This part closes one side of a truck radiator's aluminium core and backs the outermost fin. Take the fin's outer face as the datum, with heights from the core's middle. The fin is 54 mm deep and bare of filler. At each end a header offers a slot of 2.1 × 30.1, centred 1 outside the datum; the header's edge lies at ±433 and the slot's collar ends at ±440.8. A steel frame's flat inner face stands 24.8 outside the datum and should steady the core near mid-height. The frame's powder coat needs 0.1 of that. At each warm-up the coolant tubes lengthen by 1 mm or more before this dry part follows, and the headers' corner joints must not bear the difference. Two go into each radiator, 40,000 a year.

It must be stiff sideways yet soft lengthwise. I stamp a channel from 2 mm clad 3003 sheet, so it brazes to fin and headers in the core's own heat. At 62 wide, with inner bend radii of 2, its back keeps a flat of 54 for the whole fin. Tongues 30 wide run into the header slots, and the rest stops 1 short of the headers' edges.

The flanges reach 24.7 over the middle 200, where they bear on the frame, and fall back by 3 toward the ends.

For the softness I cut it at ±260. Two cuts from the edges leave a bridge of 6, and a slot 46 long lies above and below it. The strips left between are 3 wide with arms of 20, so they yield at about 4 × 180 / 20 = 36 N. That spares the corner joints.

CAD program (OpenSCAD, mm):

```openscad
// Side plate. Channel on the outer fin, with its tongues in the headers. Two sets of staggered cuts leave only thin bridges, so that the hot tubes can grow

$fn = 96;

TUBES = 68;
TUBE_PITCH = 9.6;
TUBE_THICK = 2;
CORE_HEIGHT = 866; // between the headers' rims
TUBE_LENGTH = CORE_HEIGHT + 20; // the ends stand 2 above the headers' collars
FIN_DEPTH = 54;
FIN_HEIGHT = TUBE_PITCH - TUBE_THICK; // as squeezed in the stack
// side plate: sheet, gap to the header, width of its tongues
PLATE_T = 2;
PLATE_END = 1;
TONGUE = 30;
// its flanges bear on the frame this far from the middle, and fall back toward the ends
PLATE_SEAT = 100;
PLATE_RELIEF = 3;
// its expansion cuts
CUT_Z = 260;
CUT_W = 3;
CUT_L = 46;
BRIDGE = 6;
TUBE_X = [for (k = [0 : TUBES - 1]) (k - (TUBES - 1) / 2) * TUBE_PITCH];
PLATE_W = FIN_DEPTH + 4 * PLATE_T; // its flat back takes the whole fin
PLATE_X = TUBE_X[TUBES - 1] + TUBE_THICK / 2 + FIN_HEIGHT;
FRAME_X = 357;
FRAME_T = 2;
COAT = 0.1; // room for the powder coat
HEADER_Z = CORE_HEIGHT / 2;
PLATE_H = FRAME_X - FRAME_T - COAT - PLATE_X;
PLATE_EDGE = [
    [PLATE_H, PLATE_SEAT],
    [PLATE_H - PLATE_RELIEF, CUT_Z - 4 * CUT_W],
    [PLATE_H - PLATE_RELIEF, HEADER_Z - PLATE_END]
];
eps = 0.01;

// A rectangle from x = 0, with its two corners there rounded.
module round_back(height, width, r) {
    hull() {
        for (side = [-1, 1])
            translate([r, side * (width / 2 - r)]) circle(r);
        translate([r, -width / 2]) square([height - r, width]);
    }
}

// A bent U with its back on x = 0, open toward +x.
module channel(width, height, t, r, length) {
    linear_extrude(length, center = true)
        difference() {
            round_back(height, width, r + t);
            translate([t, 0]) round_back(height, width - 2 * t, r);
        }
}

module outline() {
    half = concat(PLATE_EDGE, [[0, HEADER_Z - PLATE_END]]);
    rotate([90, 0, 0])
        linear_extrude(2 * PLATE_W, center = true)
            polygon(concat(
                [for (i = [len(half) - 1 : -1 : 0]) [half[i][0], -half[i][1]]],
                half
            ));
}

module tongues() {
    translate([0, -TONGUE / 2, -TUBE_LENGTH / 2])
        cube([PLATE_T, TONGUE, TUBE_LENGTH]);
}

// A slot along y, cut through the plate toward +x.
module slot(length, width) {
    translate([-eps, 0, 0])
        rotate([90, 0, 90])
            linear_extrude(PLATE_H + 2 * eps)
                hull()
                    for (side = [-1, 1])
                        translate([side * (length - width) / 2, 0]) circle(d = width);
}

module side_cuts() {
    for (y = [-1, 1], z = [-CUT_Z, CUT_Z])
        translate([0, y * (PLATE_W + BRIDGE) / 2, z]) slot(PLATE_W, CUT_W);
}

module middle_cuts() {
    for (z = [-CUT_Z, CUT_Z], dz = [-2 * CUT_W, 2 * CUT_W])
        translate([0, 0, z + dz]) slot(CUT_L, CUT_W);
}

difference() {
    union() {
        intersection() {
            channel(PLATE_W, PLATE_H, PLATE_T, PLATE_T, 2 * HEADER_Z);
            outline();
        }
        tongues();
    }
    side_cuts();
    middle_cuts();
}
```
